Background: the output end of a toy robot's servo, closing its gear room. Datum: output axis, z outward.

- The case meets it at z = 3, outline x -10 to 20, y ±10. The case's tongues reach 2.5 mm further, inside y ±6.76 and x 18.76.
- Four 1.4 mm screws arrive from the case at x -6.3 and 17.6, y ±6.3; tips at z = 8.4.
- It carries the output gear's 6 mm journal, whose shoulder is at z = 11.2. A tooth load of 57 N acts on that gear.
- It steadies a 1.5 mm gear pin at x = 7.7, tip at z = 13.
- Gears: radius 6.4 about the output axis up to z = 11.1; about the pin 6.4 up to z = 7.7, then 2.1 up to z = 11.2.
- A lug on the output gear (radius 4.2 to 5.5, z 11.1 to 12.6, 36 degrees wide, centred toward -x) must stop after 96 degrees each way.
- A 10 mm hub turns outside from z = 14.3.
- Building blocks lie against the sides.
- 120,000 a year.

The cover is a bearing first and a lid second. I mould it in ABS and thicken the roof around the output axis, so that the journal runs in a 6.12 mm bore from z = 11.3 to 14. If it took all 57 N, the pressure would be about 57 / (6 x 2.4) = 4 MPa.

The pin's tip sits in a 1.52 mm blind hole beside it. One moulding holds both centres, which keeps the last mesh at its distance. Over the motor end the gears are low, so the front steps down to z = 10; a half-round tower stays up around the pin.

Two ribs under the roof stop the lug at 96 degrees each way. The sides must reach the blocks at y ±10, but solid walls that thick would sink. They are 1.2 mm walls with 2 mm deep pockets between ribs, cored by three slides. Shallow notches at the x = -10 end let a lead pass under a block.

CAD program (build123d, mm):

```python
"""Servo cover."""

import functools
import math
from collections import namedtuple
from build123d import *

X, Y, Z = Vector(1, 0, 0), Vector(0, 1, 0), Vector(0, 0, 1)
DRAFT = 0.55  # degrees, in sockets, on studs and inside cases
GRID = 10
BLOCK = 2 * GRID
BLOCK_WALL = 1.8
EDGE_R = 0.5
SOCKET = GRID - 2 * BLOCK_WALL  # clear width between wall and ribs
WINDOW_DEPTH = BLOCK_WALL + 0.1  # a window breaks through the drafted wall
GRIP = 0.08  # of a push fit, taken up by ribs or flats: twice the 0.02 + 0.02 to which the moulds are tuned there
STUD = SOCKET + GRIP
STUD_L, SHORT_STUD_L = 8, 4.5
STUD_R = 0.6
STUD_BORE = 3.8
LEAD_IN = 0.3
DIMPLE_D, DIMPLE_DEPTH = 1.4, 0.3  # a pin gate tears off in this, under the face


def drafted(outline, amount, taper):
    """A sketch extruded by amount; it narrows by taper degrees a side as it goes."""
    plane = outline.workplanes[0]
    with BuildPart() as prism:
        extrude(outline.sketch, amount=amount, dir=plane.z_dir)
        if taper:
            walls = [face for face in prism.faces() if abs(face.normal_at().dot(plane.z_dir)) < 0.5]
            draft(walls, Plane(plane.origin, z_dir=plane.z_dir * math.copysign(1, amount)), taper)
    return prism.part


def face_plane(cell, way):
    """The face of a grid cell that looks along way."""
    return Plane(cell + way * GRID / 2, x_dir=Y if abs(way.X) > 0.5 else X, z_dir=way)


def stud(cell, way, length=STUD_L, lead=LEAD_IN):
    """A square stud on a cell's face, with its lead-in."""
    with BuildPart() as peg:
        with BuildSketch(face_plane(cell, way), mode=Mode.PRIVATE) as outline:
            RectangleRounded(STUD, STUD, STUD_R)
        add(drafted(outline, length, DRAFT))
        chamfer(peg.faces().sort_by(Axis(cell, way))[-1].edges(), lead)
    return peg.part


def stud_bore(cell, way, depth=WINDOW_DEPTH):
    """The hollow of a stud, down to depth under the cell's face."""
    with BuildPart() as bore:
        with BuildSketch(face_plane(cell, way).offset(STUD_L), mode=Mode.PRIVATE) as outline:
            Rectangle(STUD_BORE, STUD_BORE)
        add(drafted(outline, -STUD_L - depth, DRAFT))
    return bore.part


Mesh = namedtuple("Mesh", "module pinion wheel centres")


def rod(d, z0, z1, at=(0, 0), taper=0):
    """A round post or core pin, d across at z0; with draft it narrows toward z1."""
    with BuildPart() as post:
        with BuildSketch(Plane.XY.offset(z0), mode=Mode.PRIVATE) as outline:
            with Locations(tuple(at)[:2]):
                Circle(d / 2)
        add(drafted(outline, z1 - z0, taper))
    return post.part


def bar(x0, x1, y0, y1, z0, z1, taper=0, radius=0):
    """A rib, pad or pocket, to size at z0; with draft it narrows toward z1."""
    with BuildPart() as rib:
        with BuildSketch(Plane.XY.offset(z0), mode=Mode.PRIVATE) as outline:
            with Locations(((x0 + x1) / 2, (y0 + y1) / 2)):
                Rectangle(abs(x1 - x0), abs(y1 - y0))
            if radius:
                fillet(outline.vertices(), radius)
        add(drafted(outline, z1 - z0, taper))
    return rib.part


def bore(d, z0, z1, at=(0, 0), lead=LEAD_IN, taper=0):
    """A round hole with a lead-in at its mouth z0."""
    with BuildPart() as hole:
        add([rod(d, z0, z1, at, taper), rod(d + 2 * lead, z0, z0 + math.copysign(lead + 0.02, z1 - z0), at, 45)])
    return hole.part


def dimple(at, way):
    """The recess of a pin gate or ejector in a face that looks along way."""
    return rod(DIMPLE_D, at.Z, at.Z - way.Z * DIMPLE_DEPTH, at, 10)


SERVO_X = (-GRID, BLOCK)
SERVO_BACK = -17
COVER_SEAM = 3
SERVO_FRONT = 14
SERVO_WALL = 1.2  # and its ribs
POCKET_DEPTH = 2
SERVO_ROOM = GRID - POCKET_DEPTH - SERVO_WALL  # half the width inside
ROOF = SERVO_FRONT - SERVO_WALL
FLOOR = SERVO_BACK + SERVO_WALL
STUD_SEAT = STUD + 0.1
SERVO_STUDS = [(Vector(15, 5, -5), X), (Vector(5, 5, -5), Y), (Vector(15, -5, -5), -Y), (Vector(-5, -5, -5), -X)]
SERVO_STUD_ENDS = [(STUD_L, LEAD_IN), (SHORT_STUD_L, LEAD_IN), (SHORT_STUD_L - 1, 0.5), (SHORT_STUD_L, LEAD_IN)]
NOTCH_W, NOTCH_DEPTH, NOTCH_Z = 5, 1, 6.5  # the lead lies in these notches under a block
CASE_SCREWS = [(x, y) for x in (-6.3, 17.6) for y in (-6.3, 6.3)]
CASE_SCREW_D, CASE_SCREW_L, CASE_SCREW_SEAT = 1.4, 24, -15.6
JOURNAL_PLAY = 0.12
PIN_AT = Vector(7.7, 0)
SERVO_MESHES = [Mesh(0.25, 9, 46, 6.825), Mesh(0.25, 12, 49, PIN_AT.X), Mesh(0.3, 10, 41, PIN_AT.X), Mesh(0.35, 9, 35, PIN_AT.X)]
SWELL = 0.05  # the first mesh is nylon on nylon, and is moulded this much short of its shafts, which it makes up in room air
MOTOR_AT = PIN_AT + X * (SERVO_MESHES[0].centres + SWELL)
PIN_D, PIN_L, PIN_FOOT, PIN_BOSS = 1.5, 16, -3, 3.2
PIN_PLAY = 0.02
END_PLAY = 0.1
GEAR_LEVELS = [(1.9, 3, 5), (3.3, 4.7, 8), (5.1, 7.7, 11.2)]  # underside and top of each cluster's wheel, top of its pinion
JOURNAL_D = 6
STOP_R, LUG_ANGLE, SERVO_TRAVEL = (4.2, 5.5), 18, 96  # the lug's radii, half its width, and how far it runs each way
RECESS_X, RECESS_FLOOR, TOWER_D, TOWER_ROOM = 8, 10, 6.6, 4.6  # the front steps down over the motor, round the pin's tower


def pocket(way, a0, a1, z0, z1):
    """A pocket between the ribs of a servo's side, from a0 to a1 across it. At the lead end its wall slopes, so that the corner rib runs askew."""
    across = X if abs(way.Y) else Y
    floor = [max(a0, POCKET_DEPTH + 1 - GRID), a1 if abs(way.Y) else min(a1, GRID - POCKET_DEPTH - 1)]
    corners = [way * GRID + across * a for a in (a0, a1)] + [way * (GRID - POCKET_DEPTH) + across * a for a in floor[::-1]]
    with BuildPart() as room:
        with BuildSketch(Plane.XY.offset(z0)):
            Polygon(*[(corner.X, corner.Y) for corner in corners], align=None)
        extrude(amount=z1 - z0, dir=Z)
    return room.part


def servo_recesses():
    """The pockets and notches in a servo's sides and the hollows of its studs, each with the way to which it opens."""
    rib, edge, far = SERVO_WALL / 2, GRID - SERVO_WALL, BLOCK - SERVO_WALL
    low, high = (-GRID + STUD_SEAT) / 2, (-GRID - STUD_SEAT) / 2
    beside = [(FLOOR, high), (low, ROOF)]
    between = (high + SERVO_WALL, low - SERVO_WALL)
    rows = [(-edge, -rib), (rib, GRID - rib), (GRID + rib, far)]
    fields = [(way, row, column) for way in (Y, -Y) for row in rows for column in beside]
    fields += [(Y, row, between) for row in ((-edge, -low), (-high, far))] + [(-Y, row, between) for row in (rows[0], (rib, GRID - low))]
    fields += [(-X, row, column) for row in ((-edge, -rib), (rib, edge)) for column in beside] + [(-X, (rib, edge), between)]
    notches = [bar(-GRID, NOTCH_DEPTH - GRID, -GRID, GRID, NOTCH_Z - NOTCH_W / 2, NOTCH_Z + NOTCH_W / 2), bar(-GRID, NOTCH_DEPTH - GRID, 2, 2 + NOTCH_W, high - 1, SERVO_FRONT)]
    bores = [(way, stud_bore(cell, way, 0 if way == X else POCKET_DEPTH)) for cell, way in SERVO_STUDS]
    return [(way, pocket(way, *row, *column)) for way, row, column in fields] + [(-X, notch) for notch in notches] + bores


@functools.cache
def servo_skin():
    """The ribbed body of a servo block, solid."""
    with BuildPart() as skin:
        add(bar(*SERVO_X, -GRID, GRID, SERVO_BACK, SERVO_FRONT))
        fillet(skin.edges(), EDGE_R)
        add([stud(*place, *end) for place, end in zip(SERVO_STUDS, SERVO_STUD_ENDS)])
        add([room for _, room in servo_recesses()], mode=Mode.SUBTRACT)
        add([rod(4.8, FLOOR - 0.2, FLOOR + 1.4, at) for at in CASE_SCREWS])  # swellings round the screw heads
    return skin.part


def servo_shell(z0, z1, *rooms):
    """The slice of the body from z0 to z1. Each room runs from its mouth to its bottom, and has a screw boss of that size in each corner."""
    with BuildPart() as shell:
        add(servo_skin())
        add(bar(-BLOCK, 3 * GRID, -BLOCK, BLOCK, z0, z1), mode=Mode.INTERSECT)
        for mouth, bottom, boss_d in rooms:
            with BuildSketch(Plane.XY.offset(mouth), mode=Mode.PRIVATE) as outline:
                with Locations((GRID / 2 + POCKET_DEPTH / 2, 0)):
                    Rectangle(SERVO_ROOM + BLOCK - SERVO_WALL, 2 * SERVO_ROOM)
                with Locations(*CASE_SCREWS):
                    Circle(boss_d / 2, mode=Mode.SUBTRACT)
                with Locations(*[(x + math.copysign(0.5, x), y + math.copysign(0.3, y)) for x, y in CASE_SCREWS]):
                    Rectangle(1.6, 1.4, mode=Mode.SUBTRACT)
            add(drafted(outline, bottom - mouth, DRAFT), mode=Mode.SUBTRACT)
    return shell.part


far, ceiling, step = BLOCK - SERVO_WALL, RECESS_FLOOR - SERVO_WALL, RECESS_X - SERVO_WALL
seat, stop = GEAR_LEVELS[2][2] + END_PLAY, 180 - SERVO_TRAVEL - LUG_ANGLE
with BuildPart() as cover:
    add(servo_shell(COVER_SEAM, SERVO_FRONT, (COVER_SEAM, ROOF, 2.9)))
    add(bar(step, far + 0.5, -SERVO_ROOM - 0.5, SERVO_ROOM + 0.5, ROOF, ceiling, DRAFT))
    add(bar(RECESS_X, far, -SERVO_ROOM, SERVO_ROOM, SERVO_FRONT, RECESS_FLOOR, DRAFT, EDGE_R), mode=Mode.SUBTRACT)
    add([split(rod(TOWER_D, RECESS_FLOOR, SERVO_FRONT, PIN_AT, DRAFT), Plane.YZ.offset(PIN_AT.X), mode=Mode.PRIVATE), rod(PIN_BOSS + 0.6, ROOF, seat, PIN_AT)])
    add(rod(2 * STOP_R[0] - 0.4, ROOF, seat))  # the output gear's bearing
    add([bar(STOP_R[0] - 0.6, SERVO_ROOM + 1.4, 0, -side * SERVO_WALL, ROOF, seat).rotate(Axis.Z, side * stop) for side in (-1, 1)])  # the lug on the output gear stops at these ribs
    add([rod(TOWER_ROOM, COVER_SEAM, seat, PIN_AT), bore(PIN_D + PIN_PLAY, seat, PIN_FOOT + PIN_L + END_PLAY, PIN_AT)], mode=Mode.SUBTRACT)
    add([bore(JOURNAL_D + JOURNAL_PLAY, seat, SERVO_FRONT), dimple(MOTOR_AT + Z * RECESS_FLOOR, Z)], mode=Mode.SUBTRACT)
    add([bore(0.8 * CASE_SCREW_D, COVER_SEAM, CASE_SCREW_SEAT + CASE_SCREW_L + 0.6, at, 0.2) for at in CASE_SCREWS], mode=Mode.SUBTRACT)

result = cover.part
```
